Needed: the front of the deepest drawer in an outdoor potting bench. It closes the opening, takes the pull and joins the box together. Heights are from the level on which the box slides; x is from the middle.

- The opening is 420 mm wide and 278 mm high. The shut front lies flush in it.
- The box can shift 2 mm to either side, and the front must not rub.
- Two box sides, 12 mm thick and 231 mm high, butt against its rear at x = ±196 mm.
- A 4 mm plywood bottom, its underside at 10 mm, enters the rear by 4.5 mm.
- A bar handle has M4 threads 12 mm deep at 96 mm centres; its screws are 25 mm long, over 1.3 mm of washers.
- Pull up to 50 N; contents 5 kg.
- The wood may swell by 3 % in wet weather.
- 3,000 a year.

Swelling decides the height. The front reaches from 2 to 269 mm, which leaves 9 mm above it, or 3.4 % of growth. Its width is 414 mm, 3 mm short on each side, so the box meets its guides before the front can rub.

It is edge-glued spruce, 16 mm thick, with the grain across the drawer. At that thickness the handle screws enter their threads by 7.7 mm and do not bottom.

Four 6 mm dowels join the sides, at heights of 32 and 199 mm. Their holes are 11.5 mm deep and leave 4.5 mm to the visible face. The handle sits 20 mm above their middle, so a 50 N pull puts 15.5 N on each upper dowel and 9.5 N on each lower one.

A groove 4.4 mm high and 5 mm deep holds the bottom. It stops short of both ends, so nothing shows from the side. The 4.5 mm handle holes are centred in the height. The router cuts the groove, and a jig guides the drilling.

The model, in FreeCAD:

```python
"""Deep drawer front."""

import FreeCAD as App
import Part
from FreeCAD import Vector

BOTH = (-1, 1)  # left and right
PLAY = 0.4
PLY = 4  # drawer bottom
M4_CLEAR = 4.5
PEG = 6
BAY_W, BAY_LOW_H = 420, 278  # drawer opening
FRONT_T = 16
REVEAL = 3
DRAWER_GAP = 2
HEADROOM = 9  # lets fronts and sides swell 3.3 % in wet weather
WALL = 12
BOTTOM_Z = 10
BOTTOM_IN = 5
BOX_W = 404
SIDE_DROP = 47
JOINT_IN = 32
FRONT_PEG_IN = 11
HANDLE_Z = (DRAWER_GAP + BAY_LOW_H - HEADROOM) / 2
HANDLE_PITCH = 96

top = BAY_LOW_H - HEADROOM
side_h = BAY_LOW_H - SIDE_DROP
joint_heights = (JOINT_IN, side_h - JOINT_IN)

# The rear face of the front is at y = 0; -y points into the wood
INTO = Vector(0, -1, 0)
width = BAY_W - 2 * REVEAL
front = Part.makeBox(
    width, FRONT_T, top - DRAWER_GAP, Vector(-width / 2, -FRONT_T, DRAWER_GAP)
)

# groove for the drawer bottom
x = BOX_W / 2 - (WALL - BOTTOM_IN)  # centre of the round ends
r = (PLY + PLAY) / 2
z = BOTTOM_Z + r
low_left, low_right = Vector(-x, 0, z - r), Vector(x, 0, z - r)
high_left, high_right = Vector(-x, 0, z + r), Vector(x, 0, z + r)
outline = Part.Wire([
    Part.LineSegment(low_left, low_right).toShape(),
    Part.Arc(low_right, Vector(x + r, 0, z), high_right).toShape(),
    Part.LineSegment(high_right, high_left).toShape(),
    Part.Arc(high_left, Vector(-x - r, 0, z), low_left).toShape(),
])
cuts = [Part.Face(outline).extrude(INTO * BOTTOM_IN)]

# peg holes for the sides
for s in BOTH:
    for z in joint_heights:
        pos = Vector(s * (BOX_W - WALL) / 2, 0, z)
        cuts.append(Part.makeCylinder(PEG / 2, FRONT_PEG_IN + 0.5, pos, INTO))

# handle screws
for s in BOTH:
    pos = Vector(s * HANDLE_PITCH / 2, 0, HANDLE_Z)
    cuts.append(Part.makeCylinder(M4_CLEAR / 2, FRONT_T, pos, INTO))

result = front.cut(cuts)
Part.show(result)
```
